When a tap-off box is lifted against live busway, its steel must meet the aluminium housing before any power contact does. This part makes that connection.

It lies on the box top. The datum is the axis of a 32 mm neck that passes through it, with keys reaching 21.5 mm, 8 mm wide in front and 5 mm behind. The top's front edge is 46.5 mm forward, and the face of the cover before it 48 mm. The back wall is 48 mm behind, with an M4 screw 14 mm below the top. The busway has a flat underside with a 56 mm slot centred on the neck. The slot runs front to back as the box goes up and left to right once the box has turned home, and contact must hold throughout. Pressed flat, the part may take up 1 mm at most. Indoor use, fitted and removed repeatedly; 3,000 a year.

The connection has to be springy, thin and conductive, so I choose hard-rolled phosphor bronze 0.46 mm thick, laser cut and tin plated.

While the box goes up, the slot runs front to back, so only the part's width can reach the lips. It is 64 mm wide and overlaps each lip by 4 mm when centred. At home the front tongue lies across the front lip. The tongue's outline stays within 46 mm of the axis, inside the box's front edge.

The tongue rises at 10 degrees, on a 100 mm radius with no sharp bend. It must be rolled tighter than that, and springs open to 100 mm. Pressed flat it strains 0.23/100 = 0.23%, or about 250 MPa, little enough for hard strip to spring back each time. Soft strip would stay partly flattened.

A 30 mm strap runs back over the top and 23 mm down the rear wall, under the screw's head, so the joint to the box is metal on metal with no plastic in it. The keyed hole locates the part on the neck.

CAD program (CadQuery, mm):

```python
"""Ground tab. Its tongue is rolled up on a wide curve, and springs back after the busway's underside has pressed it flat."""

from math import cos, radians, sin, tan
import cadquery as cq

SCREW_CLEAR = 4.8
DEPTH = 96
SLOT_Y = DEPTH / 2  # the neck's axis, from the cover's face; the busway's slot is centred on it
BOND_Z = -14  # the screw that bonds the ground tab to the back wall
NECK_D = 32
FRONT_KEY = 8
REAR_KEY = 5
KEY_R = 21.5
KEY_PLAY = 0.2
SPRING_T, SPRING_R, SPRING_REACH, SPRING_BEND, SPRING_ANGLE = 0.46, 100, 46, 32, 10
SPRING_W, SPRING_BACK, SPRING_CORNER = 64, 24, 4  # wider than the slot, so that ground makes first
STRAP_W, STRAP_L, STRAP_BEND = 30, 23, 1  # runs under the rear lip and down the back wall to its screw


def keyed_hole():
    key = KEY_R + KEY_PLAY
    return (
        cq.Workplane("XY")
        .circle(NECK_D / 2 + KEY_PLAY)
        .extrude(SPRING_REACH)
        .moveTo(0, -key / 2)
        .rect(FRONT_KEY + 2 * KEY_PLAY, key)
        .extrude(SPRING_REACH)
        .moveTo(0, key / 2)
        .rect(REAR_KEY + 2 * KEY_PLAY, key)
        .extrude(SPRING_REACH)
    )


def ground_tab_flat():
    return (
        cq.Workplane("XY")
        .moveTo(0, SPRING_BACK - SPRING_REACH)
        .rect(SPRING_W, 2 * SPRING_REACH)
        .extrude(SPRING_REACH)
        .intersect(cq.Workplane("XY").circle(SPRING_REACH).extrude(SPRING_REACH))
        .edges("|Z")
        .fillet(SPRING_CORNER)
        .cut(keyed_hole())
    )


a, mid = radians(SPRING_ANGLE), SPRING_T / 2
bend_y = -SPRING_BEND + (SPRING_R + mid) * tan(a / 2)  # where the tongue starts to curve up


def on_bend(r, angle):
    """The point at this angle along the tongue's curve, in the YZ plane."""
    return (bend_y - r * sin(angle), SPRING_T + SPRING_R - r * cos(angle))


tongue = (
    cq.Workplane("YZ")
    .moveTo(SPRING_BACK, 0)
    .lineTo(bend_y, 0)
    .threePointArc(on_bend(SPRING_R + SPRING_T, a / 2), on_bend(SPRING_R + SPRING_T, a))
    .polarLine(SPRING_REACH, 180 - SPRING_ANGLE)
    .polarLine(SPRING_T, 90 - SPRING_ANGLE)
    .lineTo(*on_bend(SPRING_R, a))
    .threePointArc(on_bend(SPRING_R, a / 2), (bend_y, SPRING_T))
    .lineTo(SPRING_BACK, SPRING_T)
    .close()
    .extrude(SPRING_W, both=True)
    .intersect(ground_tab_flat())
)

wall = DEPTH - SLOT_Y
outer_bend = STRAP_BEND + SPRING_T
strap = (
    cq.Workplane("YZ")
    .moveTo(SPRING_BACK, 0)
    .lineTo(wall - STRAP_BEND, 0)
    .tangentArcPoint((STRAP_BEND, -STRAP_BEND))
    .lineTo(wall, -STRAP_L)
    .lineTo(wall + SPRING_T, -STRAP_L)
    .lineTo(wall + SPRING_T, -STRAP_BEND)
    .tangentArcPoint((-outer_bend, outer_bend))
    .lineTo(SPRING_BACK, SPRING_T)
    .close()
    .extrude(STRAP_W / 2, both=True)
    .edges("|Y")
    .edges("<Z")
    .fillet(SPRING_CORNER)
)
screw_hole = (
    cq.Workplane("XZ", origin=(0, wall + SPRING_T, BOND_Z))
    .circle(SCREW_CLEAR / 2)
    .extrude(SPRING_T)
)

result = tongue.union(strap).cut(screw_hole)
```
